Four of these rods hold the two end caps of an air cylinder against its barrel; the yearly need is 40,000.

Measured from the outer face of the front cap, with the rear cap's outer face at 193 mm:
- An M6 sleeve nut sits in each cap, its inner end 23.1 mm below the outer face. The outer 14.5 mm below each face must stay free for a bracket screw in the same nut.
- The caps have 6.6 mm clearance holes, 33.2 mm from the cylinder's axis. The barrel between them is 54 mm across.
- The nuts are tightened to 5 N m. Proof pressure pulls 618 N on each rod.
- Indoor air, some damp.

The free depth at each end fixes the length: 193 − 2 × 14.5 = 164 mm. I cut the rods from straightened C45 wire and roll the threads, which wastes no material and suits 40,000 a year. Rolling raises the crests, so 5.3 mm wire gives an M6 thread. Plating keeps off rust.

Each thread is 15 mm long. The nut covers 8.6 mm of it, about 1.4 diameters, and the rest lets the nut run on as it is tightened.

5 N m stretches the rod with about 4.2 kN, or 207 MPa on the thread's 20.1 mm². C45 yields above 340. That preload is nearly seven times the 618 N from proof pressure, so the caps do not lift. The rod clears the barrel by more than 3 mm.

The part in FreeCAD (millimetres):

```python
"""Tie rod. Its threads are rolled, and so stand above the wire.

z = 0 is its front end, 14.5 mm below the front cap's outer face; z runs toward the rear cap.
"""

import FreeCAD as App
import Part
from FreeCAD import Vector

STROKE = 100
EDGE = 0.5  # broken edges and lead-in chamfers
CAP_T = 27.5
SPIGOT_L = 8
NOSE_L = 2.5
GASKET_H = 3.5
TIE_D = 5.3
TIE_M = 6
TIE_THREAD_L = 15
MOUNT_DEPTH = 14.5  # left free for the M6 mounting screws, which take 4 N m and no threadlocker, so that the nuts, set to 5 N m, stay seated
PISTON_W = 20
BARREL_L = STROKE + PISTON_W + 2 * (SPIGOT_L - NOSE_L + GASKET_H)
BODY_L = BARREL_L + 2 * CAP_T
TIE_L = BODY_L - 2 * MOUNT_DEPTH


def rims(shape, d, *heights):
    """The round edges of that diameter at those heights."""
    rounds = [e for e in shape.Edges if isinstance(e.Curve, Part.Circle) and abs(2 * e.Curve.Radius - d) < 0.01]
    return [e for e in rounds if any(abs(e.Curve.Center.z - z) < 0.01 for z in heights)]


rod = Part.makeCylinder(TIE_D / 2, TIE_L)
threads = [Part.makeCylinder(TIE_M / 2, TIE_THREAD_L, Vector(0, 0, z)) for z in (0, TIE_L - TIE_THREAD_L)]
rod = rod.multiFuse(threads).removeSplitter()
rod = rod.makeChamfer(EDGE, rims(rod, TIE_M, 0, TIE_L))

result = rod
Part.show(result)
```
